At the lower end of each leg of a positioner, this part links the drive housing to a cardan joint that passes 600 N of push or pull. With the joint's centre as datum and z up the leg, two 4 mm pins lie along x and end 17 mm out, held from below by 16 mm wide caps with M2 screws at x = ±14.1, y = ±5.5 mm; between them sit a 21 mm block and two 0.5 mm washers, which press the fork apart with 100 N, and the joint's other fittings reach 17.2 mm along y and 6.2 mm up, swinging up to 16.5° either way. The housing's flat face is at z = 20 mm, 28.2 mm wide, with a 17.96 mm boss reaching down to 13.5 mm and M2.5 threads at (±8, ±10.3); dry rooms, 600 a year.

Between joint and housing there are only 20 mm, so I divide them first. The swinging fittings reach 17.2 sin 16.5° + 6.2 cos 16.5° = 10.8 mm up. A fork floor at 12 mm clears them by 1.2 mm and leaves an 8 mm plate.

An 18 mm bore through that plate takes the housing's boss and centres the leg on its joint. Push goes straight into the housing's face. Pull goes through four M2.5 screws, 150 N each. Their heads sink 3 mm into the plate from between the legs, with 5 mm of metal left to clamp.

The legs are 6 mm thick and 16 mm wide, 21.99 mm apart. The washers' 100 N at a lever of 12 mm, and half of the 600 N about 7 mm off their middle, bend them with (1,200 + 2,100) / 96 mm³ = 34 MPa, so aluminium 6061-T6 is ample. Fillets of 4 mm join their narrow sides to the plate.

It is milled in two settings: legs, half-round pin seats and holes from below, then the face that meets the housing. Nickel plating follows.

The model, in FreeCAD:

```python
"""Lower yoke."""

import math
import FreeCAD as App
import Part
from FreeCAD import Vector

CORE = {2: 1.6, 2.5: 2.05, 3: 2.5, 4: 3.3, 6: 5, 8: 6.8}
CLEAR = {2: 2.4, 2.5: 2.9, 3: 3.4, 4: 4.5, 6: 6.6}
LEAD_IN = 0.3
PIN_D = 4
BLOCK_W = 21
THRUST_T = 0.5
THRUST_PRELOAD = 0.01
FORK_GAP, LEG_W, CLAMP_GAP = BLOCK_W + 2 * THRUST_T - THRUST_PRELOAD, 16, 0.1
CAP_SCREW, CAP_THREAD, CAP_DRILL = (14.1, 5.5), 5, 6.2
FOOT_D = 36
STRUT_W = 28.2
YOKE_L, YOKE_Z, YOKE_FILLET = 34, (12, 20), 4
YOKE_SCREW, YOKE_SCREW_BORE = (8, 10.3), (5, 3)
BOSS_D = 18
UP = Vector(0, 0, 1)
DOWN = Vector(0, 0, -1)


def corners(x, y):
    return [(x, y), (-x, y), (-x, -y), (x, -y)]


def lead_in(shape, d, at, size=LEAD_IN):
    depth = size + 0.4
    return shape.cut(Part.makeCone(d / 2 - 0.4, d / 2 + size, depth, at + DOWN * depth))


def bore(shape, d, depth, at, direction):
    return shape.cut(Part.makeCylinder(d / 2, depth, at, direction))


def tapped(shape, d, thread, drilled, at, direction):
    shape = bore(shape, d, thread, at, direction)
    return bore(shape, CORE[d], drilled, at, direction)


def fork_seats(shape, thread=CAP_THREAD, drilled=CAP_DRILL):
    """The half-round pin seats of a fork with its legs on x, the lead-ins for the thrust washers, and the tapped holes for the caps."""
    length = FOOT_D + 2
    shape = bore(shape, PIN_D, length, Vector(-length / 2, 0, 0), Vector(1, 0, 0))
    a = LEAD_IN * math.sqrt(2)
    for side in (1, -1):
        edge = Part.makeBox(a, LEG_W + 2, a, Vector(-a / 2, -(LEG_W + 2) / 2, -a / 2))
        edge.rotate(Vector(0, 0, 0), Vector(0, 1, 0), 45)
        edge.translate(Vector(side * FORK_GAP / 2, 0, CLAMP_GAP))
        shape = shape.cut(edge)
    for x, y in corners(*CAP_SCREW):
        shape = tapped(shape, 2, thread, drilled, Vector(x, y, CLAMP_GAP), UP)
    return shape


strut = Part.makeBox(YOKE_L, STRUT_W, YOKE_Z[1] - YOKE_Z[0], Vector(-YOKE_L / 2, -STRUT_W / 2, YOKE_Z[0]))
leg = Part.makeBox(YOKE_L, LEG_W, YOKE_Z[0], Vector(-YOKE_L / 2, -LEG_W / 2, CLAMP_GAP))
yoke = strut.fuse(leg).removeSplitter()
yoke = yoke.makeFillet(YOKE_FILLET, [
    e for e in yoke.Edges
    if abs(e.CenterOfMass.x) < 0.01
    and abs(e.CenterOfMass.z - YOKE_Z[0]) < 0.01
    and abs(abs(e.CenterOfMass.y) - LEG_W / 2) < 0.01
])
yoke = yoke.cut(Part.makeBox(FORK_GAP, STRUT_W, YOKE_Z[0], Vector(-FORK_GAP / 2, -STRUT_W / 2, 0)))
yoke = fork_seats(yoke)

# takes the housing's boss
top = Vector(0, 0, YOKE_Z[1])
yoke = bore(yoke, BOSS_D, YOKE_Z[1], top, DOWN)
yoke = lead_in(yoke, BOSS_D, top)

for x, y in corners(*YOKE_SCREW):
    at = Vector(x, y, YOKE_Z[0])
    yoke = bore(yoke, CLEAR[2.5], YOKE_Z[1] - YOKE_Z[0], at, UP)
    yoke = bore(yoke, *YOKE_SCREW_BORE, at, UP)

result = yoke.removeSplitter()
Part.show(result)
```
